A small finger knob drives a micrometer through this part, which must slip at about 10 N mm clockwise and never when turned back. It faces a hardened stem with six saw teeth, 0.4 mm high with 30 degree ramps, on a ring from 4 to 5.65 mm across. Take the roots of the stem's teeth as zero. The knob's bore is 5.8 mm up to 0.8 mm and 6.5 mm behind that step. A spring, 5.8 mm outside, bears on this part at 3.2 mm with 4.4 N, and with 5 N when the teeth ride over. A fixed post 3.85 mm across runs through the middle. The part must turn and lift with the knob as one, click after click for years, in a trace of oil.

Tooth wear would change the slipping torque, so this is a separate hard ring, and the knob around it can stay soft. It is turned from bearing steel 100Cr6, toothed on a mill, hardened, and ground outside.

The body is 6.515 mm across for a 0.015 mm press fit in the knob, with a short lead-in cone at the front. It goes in from behind and ends on the knob's step, so the spring pushes it home and can't push it out.

In front of the step, the nose narrows to 5.65 mm and clears the 5.8 mm bore. It carries six teeth that match the stem's: at 5 N and a mean radius of 2.4 mm, the 30 degree ramps slip at about 10 N mm. The 4 mm bore slides on the post with 0.15 mm of play. Overall length is 3.2 mm.

CAD program (CadQuery, mm):

```python
"""Ratchet bush. x = 0 is the back face, where the spring bears; x runs toward the stem, whose tooth roots (the brief's zero) lie at x = 3.2."""

from math import radians, tan
import cadquery as cq

PRESS = 0.015
LOOSE = 0.15
LEAD_IN, LEAD_IN_L = 0.2, 0.4  # a 14 degree cone that starts a press fit
SKIRT_BORE, KNOB_BORE, BUSH_BORE, BUSH_L, BUSH_SEAT = 5.8, 6.5, 4, 3.2, 2.4  # the bush is pressed in from behind, up to the step between the bores
TEETH = 6
TOOTH_H = 0.4
TOOTH_LAND = 0.2
RAMP = 30
NOSE_D = SKIRT_BORE - LOOSE
RAMP_W = TOOTH_H / tan(radians(RAMP))


def section(*points):
    return cq.Workplane("XY").polyline([(x, d / 2) for x, d in points]).close()


def face_teeth(x, d):
    """A ring of saw teeth on the face at x: a steep flank on a radius, a land, and a ramp that a clockwise turn meets."""
    ring = cq.Workplane("YZ", origin=(x, 0, 0)).circle(d / 2).circle(BUSH_BORE / 2).extrude(TOOTH_H)
    tooth = (
        cq.Workplane("XY", origin=(x, 0, 0))
        .polyline([(0, 0), (0, -TOOTH_LAND - RAMP_W), (TOOTH_H, -TOOTH_LAND), (TOOTH_H, 0)])
        .close()
        .extrude(d)
        .intersect(ring)
    )
    return [tooth.rotate((0, 0, 0), (1, 0, 0), k * 360 / TEETH) for k in range(TEETH)]


BUSH_OUTSIDE = [(0, KNOB_BORE + PRESS), (BUSH_SEAT - LEAD_IN_L, KNOB_BORE + PRESS), (BUSH_SEAT, KNOB_BORE + PRESS - LEAD_IN)]

bush = section(
    (0, BUSH_BORE),
    *BUSH_OUTSIDE,
    (BUSH_SEAT, NOSE_D),
    (BUSH_L - TOOTH_H, NOSE_D),
    (BUSH_L - TOOTH_H, BUSH_BORE),
).revolve(360, (0, 0, 0), (1, 0, 0))
for tooth in face_teeth(BUSH_L - TOOTH_H, NOSE_D):
    bush = bush.union(tooth)

result = bush
```
